This part is the backbone of a 38 g quadcopter; everything else is fixed to it. Datum: its centre on the top face, x to the left, y aft, in mm.

- Motors at (±29.15, ±21.97): three M1.4 x 3 screws from below on a 6.6 circle, one of them toward y = 0, into feet 1.5 thick. Shaft ends, 2.6 across with their bushes and washers, reach 1.3 below the top face and must not stick out.
- Circuit board: M2 screws at (±18.03, 0) and (0, ±18.03).
- Posts: M2 screws at (±6.75, -30.8) and (0, 31.5).
- USB socket, 7.5 x 2.45, reaching 1.3 below the top face at (0, 13.9), used from below.
- Motor plugs pull down through x = ±9 to ±14.6, y = ±1.8 to ±5.
- A cell strap hooks on at (±7.9, 0), round a member 3 wide.
- A 12 x 8 foam pad sticks under the centre.
- A 10 N crash knock on any motor, along its axis.
- The motor wires rub on the edges.
- 3,000 a year.

The knock decides the section. An arm runs 26.8 mm from motor axis to body edge, so 10 N makes 268 N mm. At 3.5 x 1.6 mm that is 180 MPa, against 350 for FR4. Glass laminate also does not conduct, which matters where wires rub on an edge. It is drilled and routed from sheet.

The 1.6 mm thickness hides the shaft ends by 0.3 mm and leaves 1.4 mm of each motor screw in its 1.5 mm foot. Stress gathers where the arms meet the body, so the outer roots have R1.5 and the inner ones R0.8.

A cross bar 3 mm wide carries the two side board screws in round bosses and takes the strap. The motor plugs pass in the open space between bar and arms. The USB window is 8 mm wide, 0.25 mm more than the socket on each side. Between it and the front window a land of 13.4 x 9.4 mm remains for the pad. Further windows at nose and tail save mass.

The part in CadQuery (millimetres):

```python
"""Bottom plate. Its under face is at z = 0; the top face, from which the brief measures, is at z = 1.6."""

import math
import cadquery as cq

WHEELBASE, PATTERN_ANGLE = 73, 37
MOTOR_X = WHEELBASE / 2 * math.cos(math.radians(PATTERN_ANGLE))
MOTOR_Y = WHEELBASE / 2 * math.sin(math.radians(PATTERN_ANGLE))
ROTORS = {"front left": (1, -1, 1, -90), "front right": (-1, -1, -1, -97), "rear right": (-1, 1, 1, -90), "rear left": (1, 1, -1, -96)}
BOTTOM_T = 1.6
BODY_HALF = 6.7
ARM_W, ARM_ANGLE, ARM_L = 3.5, 33, 29
PAD_R, PAD_TIP, PAD_BELLY, PAD_ROOT, PAD_HOLE = 5.3, (4.2, 6.8), (-2.9, 5), (-6.4, -2.6), 3.5
BAR_W, BAR_BOSS_R = 3, 2.2
ROOT_FILLETS = [(7, 12, 1.5), (0, 7, 0.8)]  # where the arms and the cross bar leave the body: from y, to y, radius
M2_CLEAR, M14_CLEAR = 2.1, 1.5
WINDOW_HALF, WINDOW_R = 4, 0.6
POST_X = 6.75
POST_FRONT = -30.8
POST_REAR = 31.5
POSTS = [(POST_X, POST_FRONT), (-POST_X, POST_FRONT), (0, POST_REAR)]
BOTTOM_EDGE = [(0, -34.3, 2), (3.7, -32.2, 1.5), (6.9, -34.1, 2), (9.5, -32.3, 2), (9.5, -24.7, 3), (BODY_HALF, -20.2, 3),
               (BODY_HALF, 17, 1), (5, 18.9, 1), (5, 23.3, 1), (3.9, 24.7, 1), (3.9, 33.7, 1), (0, 35, 2)]
NOSE_WINDOW = [(0, -31, 0.8), (4, -28.6, 2), (6.7, -27.6, 0.8), (7, -25.4, 1), (6, -23.7, 0.6), (2.2, -25.7, 0.8), (2, -22.2, 0.8), (0, -20.8, 0.8)]
FRONT_WINDOW = [(0, -15.3, 1.5), (2.3, -17.4, 0.6), (2.3, -18.6, 0.6), (WINDOW_HALF, -18.6, WINDOW_R), (WINDOW_HALF, -4.7, WINDOW_R)]
USB_WINDOW = [(WINDOW_HALF, 4.7, WINDOW_R), (WINDOW_HALF, 15.8, WINDOW_R)]
TAIL_WINDOW = [(0, 21, 0.8), (1.6, 22.4, 0.8), (1.6, 27.9, 0.8), (0, 29.3, 0.8)]
BOARD_SQUARE = 25.5
BOARD_R = BOARD_SQUARE / math.sqrt(2)
BOARD_SCREWS = [(BOARD_R, 0), (0, BOARD_R), (-BOARD_R, 0), (0, -BOARD_R)]
MOTOR_PCD = 6.6
LOBES = (30, 150, 270)


def both_sides(half):
    """The corners of a half outline, followed by their images across the centre line."""
    return half + [(-x, *rest) for x, *rest in reversed(half) if x]


def round_corner(body, x, y, radius):
    """Fillet the upright edge nearest to (x, y)."""
    nearest = cq.selectors.NearestToPointSelector((x, y, BOTTOM_T / 2))
    return body.edges("|Z").edges(nearest).fillet(radius)


def rounded(corners):
    """A polygon with a radius at each corner, as thick as the plate."""
    shape = cq.Workplane("XY").polyline([(x, y) for x, y, _ in corners]).close().extrude(BOTTOM_T)
    for x, y, radius in corners:
        if radius:
            shape = round_corner(shape, x, y, radius)
    return shape


def polar(radius, angle):
    return radius * math.cos(math.radians(angle)), radius * math.sin(math.radians(angle))


def motor_screw_places():
    """Three screws a motor, one of them toward the middle of the craft."""
    return [(side * (MOTOR_X + x), end * (MOTOR_Y + y)) for side, end, *_ in ROTORS.values() for x, y in (polar(MOTOR_PCD / 2, a) for a in LOBES)]


def arm():
    """One arm with its pointed motor pad, about the motor's axis."""
    beam = (
        cq.Workplane("XY")
        .transformed(rotate=(0, 0, ARM_ANGLE))
        .center(-ARM_L / 2, 0)
        .rect(ARM_L, ARM_W)
        .extrude(BOTTOM_T)
    )
    shape = (
        cq.Workplane("XY")
        .moveTo(*PAD_TIP)
        .threePointArc(PAD_BELLY, PAD_ROOT)
        .lineTo(PAD_TIP[0], 0)
        .close()
        .extrude(BOTTOM_T)
        .union(cq.Workplane("XY").circle(PAD_R).extrude(BOTTOM_T))
        .union(beam)
    )
    for near, radius in ((PAD_TIP, 0.8), ((PAD_TIP[0], 3.2), 2.5), (PAD_ROOT, 2.5), (polar(PAD_R, 230), 2.5)):
        shape = round_corner(shape, *near, radius)
    return shape


arms = arm().translate((MOTOR_X, MOTOR_Y, 0)).mirror("XZ", union=True).mirror("YZ", union=True)
bar = cq.Workplane("XY").rect(2 * BOARD_R, BAR_W).extrude(BOTTOM_T)
bosses = cq.Workplane("XY").pushPoints([(BOARD_R, 0), (-BOARD_R, 0)]).circle(BAR_BOSS_R).extrude(BOTTOM_T)

plate = rounded(both_sides(BOTTOM_EDGE)).union(bar).union(bosses).union(arms)
for near, far, radius in ROOT_FILLETS:
    plate = (
        plate.edges("|Z")
        .filter(lambda e: abs(abs(e.Center().x) - BODY_HALF) < 0.01 and near < abs(e.Center().y) < far)
        .fillet(radius)
    )
plate = (
    plate.edges("|Z")
    .filter(lambda e: abs(abs(e.Center().y) - BAR_W / 2) < 0.01 and abs(e.Center().x) > 15)
    .fillet(1.5)
)
for window in (NOSE_WINDOW, FRONT_WINDOW, USB_WINDOW, TAIL_WINDOW):
    plate = plate.cut(rounded(both_sides(window)))

result = (
    plate.copyWorkplane(cq.Workplane("XY", origin=(0, 0, BOTTOM_T)))
    .pushPoints(POSTS + BOARD_SCREWS)
    .hole(M2_CLEAR)
    .pushPoints(motor_screw_places())
    .hole(M14_CLEAR)
    .pushPoints([(side * MOTOR_X, end * MOTOR_Y) for side, end, *_ in ROTORS.values()])
    .hole(PAD_HOLE)
)
```
